This panel carries 6 kg of gas units inside the cabinet's left side; 30 a year. Datum: floor, and the panel's centreline, x rearward.

It lies on two horizontal 38.1 mm tubes with axes at heights 99 and 858.7, M5 at x ±135. Behind it, 38 mm is free between them. A cross sheet meets its front at x = -165, with M4 at heights 475, 605 and 735, 17 mm from the tubes' faces.

M4 screws from behind hold (x; height):
- gas line: 81/99; 242/260, 325.7/343.7, 409.4/427.4
- its flow controller: 81/99; 482.6/551.6
- manifold: -47.5, 22.5; 748.5
- chamber: -102, -6; 412
- return blocks: -74, -118; 510, 550
- air regulator: -123, -97; 240

Line and manifold are one rigid chain, which may stray 1 mm as its seals close. Hoses and cables are tied on at twelve places.

A flat sheet 787 mm high would flex whenever someone turns a valve, so I fold both long edges. The front one turns 25 mm inward and gives the cross sheet its landing, with pressed-in M4 nuts. The rear one turns 30 mm outward into the free space, where it takes no room from the units. It is 712 mm long, short enough to pass between the two tubes.

2.28 mm 5052 carries 6 kg easily, folds without cracking and needs only anodising.

The rigid chain must not be forced by its screws. In that chain, only the flow controller gets close 4.5 mm holes and fixes the position. The line's other six screws and the manifold's two pass through 8 mm holes, which allow 2 mm each way under wide washers, twice the expected stray.

Ties thread through pairs of slots, so no clips are needed. The laser cuts every hole and slot with the blank, in true position to each other.

CAD program (CadQuery, mm):

```python
"""Gas panel. The origin is at its mid-height, 478.5 over the floor, on the face that lies on the tubes; x points rearward, y up, z into the cabinet."""

import cadquery as cq

BOTH = (-1, 1)

ALU = 2.28
TUBE = 38.1
CLEAR = {4: 4.5}
WIDE = {4: 5.3, 5: 6.5}  # clearance where a sheet meets the welded frame or a stack of fittings
CLINCH_HOLE = {4: 5.4}
BOTTOM_Z = 80
DECK_Z = 880
FRAME_TOP = DECK_Z - ALU
SILL_Z = BOTTOM_Z + TUBE / 2
RAIL_Z = FRAME_TOP - TUBE / 2
NITROGEN_Z = 202
AIR_Z = 134
EXHAUST_Z = 168
PANEL_W, PANEL_Z0, PANEL_Z1 = 330, 85, 872
PANEL_FLANGE, REAR_FLANGE, REAR_FLANGE_L = 25, 30, 712  # the rear one turns outward, between sill and deck rail
PANEL_MIDDLE = (PANEL_Z0 + PANEL_Z1) / 2

# Places on the panel: x from its middle line, y the height in the machine
PANEL_SCREWS = [(s * 135, z) for s in BOTH for z in (SILL_Z, RAIL_Z)]
BRIDGE_Z0 = 460
BRIDGE_Z1 = 750
BRIDGE_NUTS = [((BRIDGE_Z0 + BRIDGE_Z1) / 2 + y, 17) for y in (-130, 0, 130)]  # height, distance from the panel's outer face
GASKET_T = 0.7
STICK_X = 90
STICK_START = 215
STICK_LENGTHS = {"hand valve": 72, "regulator": 94, "shut-off": 72, "controller": 124, "filter": 100}
STICK_ENDS = [STICK_START + sum(list(STICK_LENGTHS.values())[:k + 1]) + k * GASKET_T for k in range(len(STICK_LENGTHS))]
STICK = {name: end - length / 2 for (name, length), end in zip(STICK_LENGTHS.items(), STICK_ENDS)}
STICK_FEET = {"hand valve": (9, 9), "regulator": (9, 9), "shut-off": (9, 9), "controller": (9, 34.5)}
STICK_SCREWS = [(STICK_X + s * x, STICK[name] + s * y) for name, (x, y) in STICK_FEET.items() for s in BOTH]
FLOATING_SCREWS = STICK_SCREWS[:-2]
DATUM_SCREWS = STICK_SCREWS[-2:]
FLOAT_HOLE = 8
WELD_GLAND = 33
LINE_RISE = 35
LINE_RUN = 47
WELD_STUB = 13
MANIFOLD_L = 85
CHAMBER_L = 164
CHAMBER_HALF = 21
RETURN_BLOCK_L = 62
MANIFOLD_X = STICK_X - LINE_RUN - WELD_STUB - MANIFOLD_L / 2
MANIFOLD_Y = STICK_ENDS[-1] + GASKET_T + WELD_GLAND + LINE_RISE
CHAMBER_X, CHAMBER_Y = -54, 412
VALVE_H = 66
RETURN_PLACES = -20, -64  # the two return blocks, from the chamber's middle
RETURN_Y = CHAMBER_Y + CHAMBER_HALF + VALVE_H + RETURN_BLOCK_L / 2
MANIFOLD_SCREWS = [(MANIFOLD_X + s * 35, MANIFOLD_Y) for s in BOTH]
CHAMBER_SCREWS = [(CHAMBER_X + s * 48, CHAMBER_Y) for s in BOTH]
RETURN_SCREWS = [(CHAMBER_X + x, RETURN_Y + s * 20) for x in RETURN_PLACES for s in BOTH]
AIR_SET_X, AIR_SET_Y, AIR_SET_HALF = -110, 240, 20  # the air regulator, with its filter
AIR_SET_SCREWS = [(AIR_SET_X + s * 13, AIR_SET_Y) for s in BOTH]

TIE_SLOT = (7, 3.5)
TIE_BRIDGE = 4
LARGE_SLOT = (10, 6)  # for the bundle of four return hoses
EDGE_X = PANEL_W / 2 - 13
EXHAUST_X = CHAMBER_X + CHAMBER_L / 2 + 24
AIR_UP_X = AIR_SET_X - AIR_SET_HALF - 18
# the tie passes through two slots in the sheet
TIES_ACROSS = [
    (EDGE_X, NITROGEN_Z - 34),  # inlet
    (EDGE_X, EXHAUST_Z - 17),  # vent
    (EDGE_X, AIR_Z), (EDGE_X - 97, AIR_Z),  # air in
]
TIES_UP = [
    (EXHAUST_X, 255),  # exhaust
    (AIR_UP_X, 360), (AIR_UP_X, 505), (AIR_UP_X, 650),  # air up
    (65, 460),  # shut-off
]
LARGE_TIES_ACROSS = [(-7, 688), (-51, 688)]  # to valves
LARGE_TIES_UP = [(67, 762)]  # drop


def tie_slots(body, ties, size, angle):
    """Two slots beside each tie's middle; angle is the direction of the bundle."""
    long, wide = size
    step = (TIE_BRIDGE + wide) / 2
    dx, dy = (step, 0) if angle == 90 else (0, step)
    points = [(x + s * dx, y + s * dy) for x, y in ties for s in BOTH]
    return body.copyWorkplane(sheet).pushPoints(points).slot2D(long, wide, angle).cutBlind(-ALU)


half, high = PANEL_W / 2, PANEL_Z1 - PANEL_Z0

# A Z section with the inward flange at the front
front = (
    cq.Workplane("XZ")
    .polyline([(-half, PANEL_FLANGE), (-half, 0), (half - 2 * ALU, 0),
               (half - 2 * ALU, ALU), (ALU - half, ALU), (ALU - half, PANEL_FLANGE)])
    .close()
    .extrude(high / 2, both=True)
    .edges(cq.selectors.NearestToPointSelector((-half, 0, 0))).fillet(2 * ALU)
    .edges(cq.selectors.NearestToPointSelector((ALU - half, 0, ALU))).fillet(ALU)
)
rear = (
    cq.Workplane("XZ")
    .polyline([(0, 0), (half - ALU, 0), (half - ALU, ALU - REAR_FLANGE),
               (half, ALU - REAR_FLANGE), (half, ALU), (0, ALU)])
    .close()
    .extrude(REAR_FLANGE_L / 2, both=True)
    .edges(cq.selectors.NearestToPointSelector((half, 0, ALU))).fillet(2 * ALU)
    .edges(cq.selectors.NearestToPointSelector((half - ALU, 0, 0))).fillet(ALU)
)

sheet = cq.Workplane("XY", origin=(0, -PANEL_MIDDLE, ALU))
flange = cq.Workplane("YZ", origin=(-half, -PANEL_MIDDLE, 0))

part = (
    front.union(rear)
    .copyWorkplane(sheet)
    .pushPoints(PANEL_SCREWS).hole(WIDE[5])
    .pushPoints(DATUM_SCREWS + CHAMBER_SCREWS + AIR_SET_SCREWS).hole(CLEAR[4])
    .pushPoints(RETURN_SCREWS).hole(WIDE[4])
    .pushPoints(FLOATING_SCREWS + MANIFOLD_SCREWS).hole(FLOAT_HOLE)
    .copyWorkplane(flange)
    .pushPoints(BRIDGE_NUTS).circle(CLINCH_HOLE[4] / 2).cutBlind(ALU)
)
part = tie_slots(part, TIES_ACROSS, TIE_SLOT, 0)
part = tie_slots(part, TIES_UP, TIE_SLOT, 90)
part = tie_slots(part, LARGE_TIES_ACROSS, LARGE_SLOT, 0)
part = tie_slots(part, LARGE_TIES_UP, LARGE_SLOT, 90)

result = part
```
